- Holds a lidar and a forward camera in fixed relation at the front of an indoor robot. 100 a year.
- Datum: the lidar's upright axis, and the top of the tray that the stand is screwed to.
- Lidar: 76 across, 190 g, base 21 mm above the tray, four M3 from below on a 40 mm square. Its lead leaves 8 behind the axis and 6 to the left, with a plug that needs a 13 mm hole.
- Camera: 90 x 25 x 25, 72 g, back face 33 ahead of the axis, centre 5 above the tray, two M3 45 apart.
- Tray: two M3 threads 47 behind the axis, 18 apart, driven from above with the lidar fitted.
- The tray is open from 28 behind the axis forward, 68 to each side.

One strip of 2 mm steel does the whole job with three bends: a foot, a leg, a table for the lidar and a front wall for the camera. Cutting all holes in one flat blank fixes the two sensors to each other better than two brackets would.

The foot runs backward from the leg. Its screws lie 47 mm from the lidar's axis, 9 mm outside the 38 mm radius of its case, so a key reaches them from above.

The front wall hangs from the table and ends 2 mm below the tray's top, inside the tray's opening, because the camera's centre is only 5 mm up.

The table is 70 mm wide, enough for the 40 mm screw square and the camera's 45 mm pair. Leg and foot narrow to 32 mm. Both sensors together weigh under 0.3 kg, so strength does not decide the thickness. The stand is powder coated.

The model, in OpenSCAD:

```openscad
/* Sensor stand. x forward, y left, z up; the lidar's axis stands at x = 150, y = 0, and the tray's top lies at z = 117. */

$fn = 96;
eps = 0.01;

LIDAR_SLOT = [127, 138, 180];
LIDAR_X = 150;
LIDAR_HOLES = 40;
LOW_CAMERA_X = 208;
LOW_CAMERA_Z = 122;
PAN_Z = 105;
PAN_T = 8;
PAN_TOP = PAN_Z + PAN_T;
PAN_FRONT = 210;
SLED_T = 4;
SLED_TOP = PAN_TOP + SLED_T;
WIDE_BUSH_HOLE = 13;
CAMERA = [90, 25, 25];
CLEAR_M3 = 3.4;  // ISO 273

STAND_X = 120;
STAND_W = 70;
STAND_LEG = 32;
STAND_T = 2;
STAND_BEND = 2;  // inside radius
STAND_BOLTS = [for (y = [-9, 9]) [STAND_X - 17, y]];
STAND_TOP = LIDAR_SLOT[1];
STAND_FRONT = LOW_CAMERA_X - CAMERA[2];
STAND_BACK = STAND_X - 25;
STAND_BOTTOM = LOW_CAMERA_Z - 7;
CAMERA_HOLES = [[-22.5, 0], [22.5, 0]];
LIDAR_BOLTS = grid(LIDAR_HOLES, LIDAR_HOLES, [LIDAR_X, 0]);
LIDAR_LEAD = [LIDAR_X - 8, 6];

function grid(a, b, at = [0, 0]) =
    [for (i = [-1, 1], j = [-1, 1]) at + [i * a / 2, j * b / 2]];

// Plain holes, down from z = 0.
module drill(places, d, depth) {
    for (p = places)
        translate([p[0], p[1], -depth - eps])
            cylinder(d = d, h = depth + 2 * eps);
}

// The space under the sheet's upper face, in x and z; it runs on past the sheet's two ends.
module under_face() {
    beyond = 20;
    outside = STAND_BEND + STAND_T;
    offset(r = -STAND_BEND) offset(delta = STAND_BEND)
        offset(r = outside) offset(delta = -outside)
            polygon([
                [STAND_FRONT, STAND_BOTTOM - beyond],
                [STAND_FRONT, STAND_TOP],
                [STAND_X - 2, STAND_TOP],
                [STAND_X - 2, SLED_TOP + 2],
                [STAND_BACK - beyond, SLED_TOP + 2],
                [STAND_BACK - beyond, STAND_BOTTOM - beyond]
            ]);
}

// The section of the bent sheet.
module section() {
    intersection() {
        difference() {
            under_face();
            offset(delta = -STAND_T) under_face();
        }
        translate([STAND_BACK, STAND_BOTTOM]) square(100);
    }
}

module stand() {
    difference() {
        intersection() {
            rotate([90, 0, 0])
                linear_extrude(STAND_W, center = true)
                    section();
            // a driver passes beside the leg
            translate([0, 0, PAN_TOP])
                linear_extrude(40)
                    polygon([
                        [0, -STAND_LEG / 2],
                        [STAND_X + 4, -STAND_LEG / 2],
                        [STAND_X + 4, -STAND_W],
                        [PAN_FRONT, -STAND_W],
                        [PAN_FRONT, STAND_W],
                        [STAND_X + 4, STAND_W],
                        [STAND_X + 4, STAND_LEG / 2],
                        [0, STAND_LEG / 2]
                    ]);
        }
        translate([0, 0, SLED_TOP + 2])
            drill(STAND_BOLTS, CLEAR_M3, STAND_T);
        translate([0, 0, STAND_TOP]) {
            drill(LIDAR_BOLTS, CLEAR_M3, STAND_T);
            drill([LIDAR_LEAD], WIDE_BUSH_HOLE, STAND_T);  // for the lidar's plug and lead
        }
        translate([STAND_FRONT, 0, LOW_CAMERA_Z])
            rotate([90, 0, 90])
                drill(CAMERA_HOLES, CLEAR_M3, STAND_T);
    }
}

stand();
```
